Cover for a light bar on each side of a driverless truck's tower, so that people see from the side what it is doing.

Datum: middle of the bar, x toward the back of the tower, y along the bar.
- Lies on flat 2 mm sheet over a circuit board 18 x 220 x 1.6, centred at x 4. The board's M3 screw heads stand 1.7 above it.
- Six white LEDs in each of three strings must look like an even strip, not points.
- M3 fixings in the sheet at (14, ±131) and (-13, 0).
- A cover panel's edge runs along x -30 up to y 136, then slants back to (9, 161). On the truck's other side the slant is at the opposite end. One part must fit both.
- Wiped clean, and brushed by passing clothes.
- 400 a year.

Opal acrylic scatters the light and needs no separate diffuser, but only if the LEDs stand about as close together as they lie behind it. 18 in a row between the board's screws would be about 12 mm apart, and at most 3.4 mm behind the acrylic, so they would show as points. The board's designer is therefore asked for 72 LEDs in the row, at most 2 mm wide and 0.7 mm high, 2.8 mm apart, in twelve strings of six at a quarter of the current. They lie 2.7 mm behind the acrylic, and their row of 201 mm fits into the 202 mm between the screw heads. At 400 a year a mould doesn't pay, so the outline and holes are laser-cut from 8 mm sheet, and a pocket for the board is milled in the back.

The pocket is 21 x 226 and 5 deep. Board and screw heads take 3.3 mm, which leaves 1.7 mm of air and a 3 mm front. Its centre lies at x 4, like the board's. The wider rim in front leaves solid material round the middle screw.

The bar is 40 x 300. Its front corners are cut back over 18 mm of length, roughly parallel to the panel's slant. Both ends are cut alike, so the same part turned end for end fits the other side. The three 3.4 mm holes go through solid acrylic outside the pocket, and the screws don't bend the thin front.

The front edge stands 8 mm out from the sheet where clothes brush past, and would catch them if it were left sharp. It has a 1 mm chamfer all round, milled after the outline is cut.

CAD program (build123d, mm):

```python
"""Lens."""

from functools import cache
from build123d import *

LENS = (40, 300, 8)
LENS_SCREWS = [(14, -131), (-13, 0), (14, 131)]
LIGHT_BOARD = (18, 220)
LIGHT_BOARD_X = 4
CLEAR = {3: 3.4, 4: 4.5, 5: 5.5, 6: 6.6, 8: 9, 10: 11, 12: 12.5}


def xy(point):
    return tuple(point)[:2]


def outline(points, ease=fillet):
    """A closed outline; a third number rounds or chamfers that corner."""
    with BuildSketch() as sketch:
        Polygon(*[p[:2] for p in points], align=None)
        for x, y, size in (p for p in points if len(p) > 2):
            ease(sketch.vertices().sort_by_distance((x, y, 0))[0], size)
    return sketch.sketch


def pad(plane, sketch, depth, mode=Mode.ADD):
    """Extrudes a sketch from a plane."""
    extrude(plane * sketch, depth, dir=plane.z_dir, mode=mode)


def drill(plane, d, depth, *points):
    """Holes that go into the plane from its outside."""
    with Locations(*[plane.location * Pos(*xy(p)) for p in points or [(0, 0)]]):
        Cylinder(d / 2, depth, align=(Align.CENTER, Align.CENTER, Align.MAX), mode=Mode.SUBTRACT)


def level(z):
    return Plane.XY.offset(z)


LENS_POCKET = (LIGHT_BOARD[0] + 3, LIGHT_BOARD[1] + 6, 5)


@cache
def make_lens():
    """Its x points to the back of the tower."""
    (width, length, thick), rake = LENS, 18
    w, h = width / 2, length / 2
    with BuildPart() as lens:
        pad(Plane.XY, outline([(w, -h, 3), (w, h, 3), (w - 9, h, 3), (-w, h - rake, 20), (-w, rake - h, 20), (w - 9, -h, 3)]), thick)
        chamfer(lens.faces().sort_by(Axis.Z)[-1].edges(), 1)  # clothes brush past the front edge
        with BuildSketch():
            with Locations((LIGHT_BOARD_X, 0)):
                RectangleRounded(*LENS_POCKET[:2], 3.5)
        extrude(amount=LENS_POCKET[2], mode=Mode.SUBTRACT)
        drill(level(thick), CLEAR[3], thick, *LENS_SCREWS)
    return lens.part


result = make_lens()
```
